Design the bracket that holds the foot of a screw actuator on a steel post. The actuator tilts a deck.

Take the actuator's foot pin as datum. The pin is 10 mm and crosses a fork in the actuator's eye with a slot 8.2 wide, open to 12 beyond the pin. The post is 40 mm square tube with a flat face towards the pin. The pin can stand no farther than 60 from it, because the drawn-in actuator would no longer fit.

While working, the actuator swings from 23 to 58 degrees above level, pointing away from the post. Its gear case starts 18 along its axis from the pin and reaches 72 out on the upper side, so it swings towards the post.

It pushes with up to 2.4 kN in use. A jam is cut off at 4.5 kN, at any angle. Outdoors, painted. 60 a year.

A single flat plate fits the slot, so I cut the tab by laser from 6 mm S235. In the 8.2 slot that leaves room for paint and for the tolerance of rolled plate.

The swing of the gear case sets the reach. With the post 58 from the pin, the case passes it by about 7 mm at 58 degrees, and the drawn-in actuator still fits.

The tip has a radius of 10 and stays 2 mm clear of the slot's bottom. In use the actuator pushes towards the post, so the thin rim beyond the 10.3 hole carries little. Only a jam on the deck's way down pulls on it: 4.5 kN on 2 x 4.85 x 6 mm is 77 MPa, which it bears.

The tab widens to a 32 mm foot, where bending is greatest. A jam at full tilt puts 4.5 x sin 58 = 3.8 kN across it: 221 N m, or 216 MPa, and about 229 with the direct push. That is just under the yield of 235 and happens only in a jam. Normal work stays under 125 MPa, even with the full 2.4 kN at full tilt.

The part in build123d (millimetres):

```python
"""Foot tab."""

import math
from build123d import *

LUG_T = 6
FOOT_TAB_REACH = 58
TAB_R = 10
TAB_FOOT = 32
TAB_HOLE = 10.3


def tangents(wheels):
    """For wheels (u, v, radius) in anticlockwise order: the direction in which a belt leaves each for the next."""
    return [math.atan2(b[1] - a[1], b[0] - a[0]) + math.asin((a[2] - b[2]) / math.dist(a[:2], b[:2])) for a, b in zip(wheels, wheels[1:] + wheels[:1])]


def on_wheel(wheel, heading, more=0):
    return wheel[0] + (wheel[2] + more) * math.sin(heading), wheel[1] - (wheel[2] + more) * math.cos(heading)


def wrapped(wheels, more=0, plane=Plane.XY):
    """The face inside a belt round these wheels; a wheel of radius 0 is a corner."""
    leaves = tangents(wheels)
    with BuildSketch(plane) as face:
        with BuildLine():
            for k, wheel in enumerate(wheels):
                turn = (leaves[k] - leaves[k - 1]) % math.tau
                if wheel[2] + more:
                    ThreePointArc(*[on_wheel(wheel, leaves[k - 1] + turn * f, more) for f in (0, 0.5, 1)])
                Line(on_wheel(wheel, leaves[k], more), on_wheel(wheels[(k + 1) % len(wheels)], leaves[k], more))
        make_face()
    return face.sketch


reach = FOOT_TAB_REACH
radius = TAB_R
foot = TAB_FOOT
hole = TAB_HOLE

with BuildPart() as plate:
    extrude(wrapped([(0, 0, radius), (-reach, foot / 2, 0), (-reach, -foot / 2, 0)]), LUG_T / 2, both=True)
    Hole(hole / 2)

result = plate.part
```
